On a car strut, the spring's top end pushes on a rubber ring, and this piece passes the force to the mounting plate above. The plate's underside is the datum; depths go down from it.

- A round pot hangs from the plate: 76 mm outside, 15 mm deep, with a radius of 6 mm where it meets the plate and 9 mm at its lower edge. The piece is centred on it.
- Three stud heads, 14 mm across and 4.5 mm deep, sit on a 120 mm circle and must stay clear.
- The rubber ring, 134 mm outside, needs a flat backing at 22.3 mm depth. Its spigot, 98.4 mm in diameter and 12 mm high, is to be gripped above that.
- The spring's top coil is 114 mm in mean diameter, bears over 225°, and pushes with 8,400 N.
- Keep the middle open to 55 mm.
- Road salt; 20,000 a year.

Force has to go from a 114 mm coil to a plate whose studs are in the way at 120 mm. I step inward: a flange over the coil, then a wall inside the stud heads, then a flat ring against the plate.

The wall is 104 mm outside, 1 mm clear of the heads, and 98 mm inside, so it grips the rubber's spigot. The flange reaches 132 mm and backs the whole coil, 128 mm with its wire.

The coil's line is 6.5 mm outside the wall's middle. Over 225° that gives 275 N mm per mm, or 184 MPa in 3 mm sheet. With 2 mm it would be about 380 MPa, above the yield of S355.

From the flat ring, an inner wall turns down round the pot with 0.3 mm of play and ends in a lip with a 66 mm hole. That centres the seat without fasteners.

It is drawn from one blank, with 3 mm inside bends, then pierced and painted.

The part in OpenSCAD (millimetres):

```openscad
// Upper seat. It nests on the top plate's pot; its wall passes inside the stud heads, and its flange backs the whole top coil.

$fn = 96;

seat_t = 3.5;
seat_z = 402;
seat_pitch = 17;
pad_t = 4;
wire_d = 14;
wire_at = 8;
coil_r = 57;
end_r = 44;
coil_pitch = 44;
lift_pitch = 20;
// [angle, radius, pitch]
coils = [
    [200, end_r, seat_pitch],
    [180, (end_r + coil_r) / 2, lift_pitch],
    [180, coil_r, coil_pitch],
    [1660, coil_r, coil_pitch],
    [135, coil_r, coil_pitch],
    [225, coil_r, 0]
];
function sum(v, i = 0) = i < len(v) ? v[i] + sum(v, i + 1) : 0;
bed_z = seat_t + seat_pitch * wire_at / 360 + pad_t + wire_d / 2;
spring_z = seat_z + bed_z;
spring_rise = sum([for (c = coils) c[0] * c[2]]) / 360;
plate_t = 3;
plate_z = 711;
pot_d = 70;
upper_d = 134;
upper_t = 3;
upper_bend = 3;
upper_wall_d = 104;
upper_hole = 66;
upper_play = 0.3;
nest_depth = 16;
upper_z = spring_z + spring_rise + wire_d / 2 + pad_t;

nest_r = pot_d / 2 + plate_t + upper_play + upper_t / 2;
wall_r = (upper_wall_d - upper_t) / 2;
ledge_z = upper_z - plate_z + upper_t / 2;
half_t = upper_t / 2;
r_in = upper_bend;             // inside of each bend
r_out = upper_bend + upper_t;  // outside of each bend

// centres of the bends, from the hole out to the rim
nest_bend = [nest_r - half_t - r_in, -nest_depth + half_t + r_in];
crown_in = [nest_r - half_t + r_out, -r_out];
crown_out = [wall_r + half_t - r_out, -r_out];
ledge_bend = [wall_r + half_t + r_in, ledge_z + half_t + r_in];

// points of an arc about c, from angle a to angle b
function arc(c, r, a, b, n = $fn / 4) =
    [for (i = [0:n]) let (t = a + (b - a) * i / n) c + r * [cos(t), sin(t)]];

module profile() {
    polygon(concat(
        // upper side, from the hole out to the rim
        [[upper_hole / 2, -nest_depth + half_t]],
        arc(nest_bend, r_in, -90, 0),
        arc(crown_in, r_out, 180, 90),
        arc(crown_out, r_out, 90, 0),
        arc(ledge_bend, r_in, 180, 270),
        [[upper_d / 2 - 1, ledge_z + half_t]],
        // lower side, from the rim back to the hole
        [[upper_d / 2 - 1, ledge_z - half_t]],
        arc(ledge_bend, r_out, 270, 180),
        arc(crown_out, r_in, 0, 90),
        arc(crown_in, r_in, 90, 180),
        arc(nest_bend, r_out, 0, -90),
        [[upper_hole / 2, -nest_depth - half_t]]
    ));
}

module seat() {
    rotate_extrude($fn = 240)
        profile();
}

seat();
```
